Under a drone's body, two level members tie the left legs to the right ones and carry the battery bay and washing unit. From the middle of one member, the legs' axes lie at ±214.7 mm; each leg's fitting has a 16.2 mm socket that begins 14 mm inward of that axis, with a horizontal M4 bolt 32 mm inward, and 24 mm wide clamps with a 16 mm bore grip the member at ±76 mm. In the hardest climb one clamp presses down with 290 N and the other with 50 N, while a hard landing pulls the ends apart with 0.8 kN; the place is wet, and 200 are made a year.

Sockets and clamps settle the outside at 16 mm, so wall and alloy remain to choose. Between the end bolts, 365 mm apart, the 290 N and 50 N bend the member with about 23.5 N m under the loaded clamp. A 1.5 mm wall has a section modulus of 227 mm³, hence 103 MPa. That is less than two fifths of what 6061-T6 yields at, and the landing's pull adds only 12 MPa.

It is standard tube, sawn to 401 mm so that its ends meet the sockets' floors, then drilled and anodised.

There are just two cross holes, 4.5 mm wide, one near each end. They run horizontally, on the neutral line of the vertical load, and lie where the bending has nearly died away. At the clamps, where it is greatest, the tube stays undrilled: they hold it by grip alone.

The model, in CadQuery:

```python
"""Cross tube, drawn upright: one end is z = 0, and its middle lies at half its length. On the drone z runs from leg to leg, and y stays level."""

from math import cos, radians, sin
import cadquery as cq

CLEAR = {2.5: 2.9, 3: 3.4, 4: 4.5, 5: 5.5}  # ISO 273 medium clearance holes
LEG_SPLAY = 19
SKID_X = 375
SKID_SLEEVE_D = 35
SKID_Z = SKID_SLEEVE_D / 2
CROSS_D, CROSS_WALL, CROSS_Z, CROSS_GAP = 16, 1.5, 483, 14  # the cross tube ends CROSS_GAP short of the leg's axis
CROSS_S = (CROSS_Z - SKID_Z) / cos(radians(LEG_SPLAY))
CROSS_X = SKID_X - CROSS_S * sin(radians(LEG_SPLAY))
BRACE_TEE_BOLT = 32

CROSS_L = 2 * (CROSS_X - CROSS_GAP)
CROSS_HOLES = [(0, CROSS_L / 2 + side * (CROSS_X - BRACE_TEE_BOLT)) for side in (-1, 1)]

holes = (
    cq.Workplane("XZ")
    .pushPoints(CROSS_HOLES)
    .circle(CLEAR[4] / 2)
    .extrude(CROSS_D, both=True)
)

result = (
    cq.Workplane("XY")
    .circle(CROSS_D / 2)
    .circle(CROSS_D / 2 - CROSS_WALL)
    .extrude(CROSS_L)
    .cut(holes)
)
```
